Cables run from the vented electronics bay of a light-measuring laboratory instrument into its dark spaces, and room light must not follow them through the holes. Three holes, each 20 mm across in a flat metal plate, need a closure; each passes a bundle of round leads, up to 3.4 mm thick apiece, that measures about 6 to 9 mm overall and doesn't move in use. The thinnest bundle is just two leads side by side, 3.4 and 2.8 mm thick. The air is at 15 to 35 °C, there is no pressure or liquid to hold back, and 600 closures are needed a year.

The closure has to fit bundles of different thickness and uneven outline, which a soft material does by itself as long as they are thicker than its bore all round. I use a flat ring of black foam, cut on a steel-rule die that makes outline and bore together. At 600 a year such a simple die is all the tooling it needs.

The bore is 5 mm, smaller than the two thicker bundles, so there the foam is stretched and closes round the leads. It doesn't close round the thinnest bundle while that is bare. That pair measures 3.4 + 2.8 = 6.2 mm one way but at most 3.4 mm the other, which leaves a gap on each flat side, up to 5 / 2 = 2.5 mm deep at the groove where the two leads touch. So where it passes the ring, I have the pair wound with black foam tape until it is at least 6 mm across in every direction, which is more than the bore. A strip of the tape goes into each groove first, because turns alone would bridge it. The turns add (6 - 3.4) / 2 = 1.3 mm all round, so the pair grows to about 6.2 + 2 x 1.3 = 8.8 mm the long way, which is no more than the thickest bundle. The tape is wound on when the cables are laid, so the program draws only the ring. The outside is 34 mm. Over a 20 mm hole that leaves a rim (34 - 20) / 2 = 7 mm wide, which is glued to the plate and covers the edge of the hole.

The ring is 6 mm thick, so it lies against the leads over some length and not just along a thin edge. Small gaps between round leads can remain, and a light-leak test has to show whether they matter.

The part in build123d (millimetres):

```python
"""Gland."""

from build123d import *

GLAND = (5, 34, 6)  # bore, outside, thickness; a bundle under 6 across is wound with foam tape


def outline(points):
    """A face through corners (x, y) or (x, y, radius)."""
    with BuildSketch(mode=Mode.PRIVATE) as sketch:
        turn = sum(a[0] * b[1] - a[1] * b[0] for a, b in zip(points, points[1:] + points[:1]))
        Polygon(*[p[:2] for p in (points if turn > 0 else points[::-1])], align=None)
        for x, y, radius in (p for p in points if len(p) == 3):
            fillet(sketch.vertices().sort_by_distance((x, y, 0))[0], radius)
    return sketch.face()


def turned(points, mode=Mode.ADD):
    revolve(Plane.XZ * outline(points), Axis.Z, mode=mode)


def make_ring(bore, outside, length):
    with BuildPart() as ring:
        turned([(bore / 2, 0), (outside / 2, 0), (outside / 2, length), (bore / 2, length)])
    return ring.part


result = make_ring(*GLAND)
```
